- Side of a shallow instrument drawer, which slides on a thin shelf in an opening 30 mm high.
- Datum: the drawer's lower edge.
- The front and back boards stand 236 mm apart. Each has one dovetail socket for this piece in its inner face, open at the board's end: centred 18 mm up, 8 mm deep, 12 mm wide at the bottom, narrowing at 8 degrees. From the drawer's outer face it runs in for 2 mm as a straight slot, then ends toward the inside in a half round.
- A 4 mm bottom panel has its underside 5 mm up and reaches up to 4 mm into this piece.
- Load: half of 1 kg of instruments.
- Two to a drawer and three drawers to a cabinet: 600 a year.

With 600 a year, the joint has to come straight off a dovetail cutter and jig. Each end therefore has a single tail, 8 mm long, rounded on the inside to match the socket. At 11.9 mm wide it has 0.1 mm for glue.

The side is oak, 8 mm thick: the groove for the bottom is 4 mm deep and leaves 4 mm outside it. The groove is 4.1 mm high and runs the full length, which is quick to cut; the front and back boards cover its ends.

A height of 29 mm gives 1 mm of clearance in the opening. It also leaves 5 mm of wood above the tail and 3 mm between tail and groove, so neither cut weakens the other. Length over the tails is 252 mm.

The part in CadQuery (millimetres):

```python
"""Inner side, lying on its outer face: y runs up from the drawer's lower edge, and z from the outer face to the inside."""

from math import radians, tan
import cadquery as cq

TOWER_DEPTH = 310
FIT = 0.1
GAP = 1
PLY = 6
FRONT_T, DRAWER_SIDE, DRAWER_BACK, BOTTOM_T, BOTTOM_Z, GROOVE = 18, 8, 12, 4, 5, 4
TAIL_W, TAIL_L, TAIL_ANGLE, TAIL_ENDS, TAIL_PITCH = 12, 8, 8, (18, 10), 26  # half-blind machine dovetails
NEST_IN = 38
NEST_OPENING = 30

height = NEST_OPENING - GAP
length = TOWER_DEPTH - NEST_IN - FRONT_T - PLY


def tails(height):
    """The heights of a corner's dovetails."""
    first, span = TAIL_ENDS[0], height - sum(TAIL_ENDS)
    gaps = round(span / TAIL_PITCH)
    return [first + span * k / max(gaps, 1) for k in range(gaps + 1)]


def dovetail(width):
    """A tail or its socket, from its root at z = 0: it runs out along x, and is round toward the drawer's inside, as the cutter leaves it."""
    tip, root = width / 2, width / 2 - TAIL_L * tan(radians(TAIL_ANGLE))
    straight = (
        cq.Workplane("YZ")
        .polyline([(-root, 0), (root, 0), (tip, TAIL_L), (-tip, TAIL_L)])
        .close()
        .extrude(DRAWER_SIDE - TAIL_W / 2)
    )
    rounded = (
        cq.Workplane("YZ")
        .polyline([(0, 0), (root, 0), (tip, TAIL_L), (0, TAIL_L)])
        .close()
        .revolve(180, (0, 0, 0), (0, 1, 0))
    )
    return straight.union(rounded)


def side_length(length):
    """Between its shoulders."""
    return length - DRAWER_BACK


half = side_length(length) / 2
side = cq.Workplane("XY").box(2 * half, height, DRAWER_SIDE, centered=(True, False, False))
groove = (
    cq.Workplane("XY", origin=(0, BOTTOM_Z, DRAWER_SIDE - GROOVE))
    .box(2 * half, BOTTOM_T + FIT, GROOVE, centered=(True, False, False))
)
side = side.cut(groove)

tail = dovetail(TAIL_W - FIT).val()
for way in (-1, 1):
    for y in tails(height):
        place = cq.Plane((way * half, y, DRAWER_SIDE - TAIL_W / 2), (0, 0, -1), (way, 0, 0))
        side = side.union(cq.Workplane(obj=tail.moved(cq.Location(place))))

result = side
```
